This gear drives the output wheel of a micro servo, so it sees the train's highest tooth force. It runs free on a fixed 1 mm ground pin. Height zero is the top of the gear below on the same pin, where a ring 1.6 mm across can bear. The ceiling is at 6.85.

Both mates share an axis 5.8 mm away, with 20 degree teeth:
- Driver: 7 teeth, module 0.37, profile shift 0.5, tip diameter 3.6, height -0.05 to 2.65. Its own 9.75 mm wheel has its top at -0.05.
- Driven: 21 teeth, module 0.4, profile shift 0.11, tip diameter 9.25, height 2.7 to 6.7.

Reductions are about 3.4 in and 3.0 out. Above 3.8, the room round the pin is 4.1 mm across.

At stall the meshes carry 22 and 62 N; free speed is 300 rpm. It is greased and takes up moisture. Keep the play on the pin low. Volume 1,000,000 a year.

The 62 N mesh decides the shape. A 7-tooth pinion gives the 3:1 step, and it spans the full face of the output wheel: 4.35 mm long and 3.86 across, inside the 4.1 mm room. I estimate 89 MPa at its roots at stall, against about 100 for moist PA6-GF30. The margin is thin, so the roots are fully rounded and 0.60 mm of rim stays over the bore.

The 24-tooth wheel is 9.4 mm across and 2.05 thick. It starts at 0.4, to pass 0.45 mm over the driver's wheel. A hub 1.7 mm across reaches down from it to the gear below. At 0.85 mm radius the hub stays clear of the driver's wheel, whose rim comes within 0.92 mm of the pin's axis.

It is injection moulded in one piece. The 1.03 mm bore runs right through and needs a ground core pin for its fit. Three gate dimples lie under the wheel, and the pinion's upper tooth ends are bevelled.

CAD program (FreeCAD, mm):

```python
"""Third gear. Z = 0 is the wheel's underside, 0.4 above the brief's height zero; the mates' axis lies toward -X."""

import FreeCAD as App
import Part
from FreeCAD import Vector
from math import acos, cos, hypot, pi, radians, sin, sqrt, tan

DECK_Z = 16.3
GEAR_CENTRES = 5.8
FINE_LEAD_IN = 0.1
TAPER = 0.05


class Gear:
    def __init__(self, module, teeth, shift, tip_r, root_r):
        self.module = module
        self.teeth = teeth
        self.shift = shift
        self.tip_r = tip_r
        self.root_r = root_r


PRESSURE_ANGLE, TIP_CLEARANCE = radians(20), 0.06
BACKLASH = 0.03  # with the gears centred; the play in their bores adds to it


def involute(angle):
    return tan(angle) - angle


def stage(module, teeth, tip_ds, pinion_shift, centres):
    """A pinion, shifted against undercut, and the wheel whose profile shift makes the pair run at these centres."""
    working_angle = acos(module * sum(teeth) / 2 * cos(PRESSURE_ANGLE) / centres)
    shifts = (involute(working_angle) - involute(PRESSURE_ANGLE)) * sum(teeth) / (2 * tan(PRESSURE_ANGLE))
    pinion_r, wheel_r = (d / 2 for d in tip_ds)
    return (Gear(module, teeth[0], pinion_shift, pinion_r, centres - wheel_r - TIP_CLEARANCE),
            Gear(module, teeth[1], shifts - pinion_shift, wheel_r, centres - pinion_r - TIP_CLEARANCE))


_, THIRD_WHEEL = stage(0.37, (7, 24), (3.6, 9.4), 0.5, GEAR_CENTRES)
THIRD_PINION, _ = stage(0.4, (7, 21), (3.86, 9.25), 0.45, GEAR_CENTRES)
RUNNING_PLAY = 0.03
END_PLAY, OUTPUT_LIFT = 0.05, 0.1  # at each end of a gear; and what a pull on the horn lifts the output
FIRST_FACE, SECOND_FACE, THIRD_FACE, OUTPUT_FACE = 0.8, 0.75, 2.05, 4
FIRST_GAP, SECOND_GAP, THIRD_GAP = 0.35, 0.45, 0.25  # over each wheel
WELL_DEPTH = 0.4
PIN_SEAT_H = 0.1
PIN_SEAT_Z = DECK_Z - WELL_DEPTH + PIN_SEAT_H
FIRST_Z = PIN_SEAT_Z + END_PLAY
SECOND_Z = FIRST_Z + FIRST_FACE + FIRST_GAP
THIRD_Z = SECOND_Z + SECOND_FACE + SECOND_GAP
OUTPUT_Z = THIRD_Z + THIRD_FACE + THIRD_GAP
RING_Z = OUTPUT_Z + OUTPUT_FACE + OUTPUT_LIFT
FIRST_H = SECOND_Z + SECOND_FACE + END_PLAY - FIRST_Z
THIRD_H = RING_Z - THIRD_Z
THRUST_HUB_D, THRUST_HUB_H = 1.7, THIRD_Z - FIRST_Z - FIRST_H - END_PLAY
GATE_RING_D, DIMPLE_D, DIMPLE_DEPTH, TOOTH_END_BEVEL = 4.4, 1.3, 0.25, 0.15
PIN_D = 1


def polar(r, angle):
    return Vector(r * cos(angle), r * sin(angle), 0)


def teeth(gear, first_tooth, z=0):
    """Involute teeth with fully rounded roots; the first points along first_tooth degrees."""
    m, count, tip_r, root_r = gear.module, gear.teeth, gear.tip_r, gear.root_r
    base_r, step = m * count / 2 * cos(PRESSURE_ANGLE), 2 * pi / count
    thickness = m * (pi / 2 + 2 * gear.shift * tan(PRESSURE_ANGLE)) - BACKLASH / 2

    def half_angle(r):
        return thickness / (m * count) + involute(PRESSURE_ANGLE) - involute(acos(min(base_r / r, 1)))

    # The root's round touches both flanks; they begin there, or at the base circle
    round_r = 0
    for _ in range(20):
        round_r = base_r * (step / 2 - half_angle(root_r + round_r))
    foot_r = hypot(base_r, max(sqrt(max((root_r + round_r) ** 2 - base_r ** 2, 0)) - round_r, 0))
    flank = [(r, half_angle(r)) for r in (foot_r, (foot_r + tip_r) / 2, tip_r)]
    edges = []
    for k in range(count):
        middle = radians(first_tooth) + k * step
        rising = [polar(r, middle - half) for r, half in flank]
        falling = [polar(r, middle + half) for r, half in reversed(flank)]
        land = [rising[-1], polar(tip_r, middle), falling[0]]
        root = [falling[-1], polar(root_r, middle + step / 2), polar(foot_r, middle + step - flank[0][1])]
        edges += [Part.Arc(*points).toShape() for points in (rising, land, falling, root)]
    return Part.Face(Part.Wire(edges)).translated(Vector(0, 0, z))


def gap_toward(gear, direction):
    """The direction of the first tooth when a gap faces this way."""
    return direction + 180 / gear.teeth


def tooth_ends(gear, z):
    """What bevels a pinion's teeth at its end z: they slide into mesh, and only the ring inside their roots bears on the ceiling."""
    inner = Vector(gear.root_r - TAPER, 0, z)
    low = Vector(gear.tip_r + TAPER, 0, z - TOOTH_END_BEVEL)
    outer = Vector(gear.tip_r + TAPER, 0, z)
    profile = Part.Face(Part.makePolygon([inner, low, outer, inner]))
    return profile.revolve(Vector(0, 0, 0), Vector(0, 0, 1), 360)


def gate_dimples():
    """Three dimples in a wheel's underside, which keep the gates' stubs below its face."""
    return [Part.makeCone(DIMPLE_D / 2, DIMPLE_D / 2 - FINE_LEAD_IN, DIMPLE_DEPTH, polar(GATE_RING_D / 2, k * 2 * pi / 3))
            for k in range(3)]


wheel = THIRD_WHEEL
wheel_faces = 180
face = THIRD_FACE
pinion = THIRD_PINION
pinion_faces = 180
height = THIRD_H
shaft_d = PIN_D
hub_h = THRUST_HUB_H

gear = teeth(wheel, gap_toward(wheel, wheel_faces)).extrude(Vector(0, 0, face))
pinion_teeth = teeth(pinion, pinion_faces, face).extrude(Vector(0, 0, height - face))
gear = gear.fuse(pinion_teeth.cut(tooth_ends(pinion, height)))

hub_end = Vector(0, 0, -hub_h)
gear = gear.fuse(Part.makeCone(THRUST_HUB_D / 2 - TAPER, THRUST_HUB_D / 2, hub_h, hub_end)).removeSplitter()

sink_r = shaft_d / 2 + FINE_LEAD_IN
gear = gear.cut(Part.makeCylinder((shaft_d + RUNNING_PLAY) / 2, height + hub_h, hub_end))
gear = gear.cut(Part.makeCone(sink_r, 0, sink_r / tan(radians(60 / 2)), hub_end))
for dimple in gate_dimples():
    gear = gear.cut(dimple)

result = gear
Part.show(result)
```
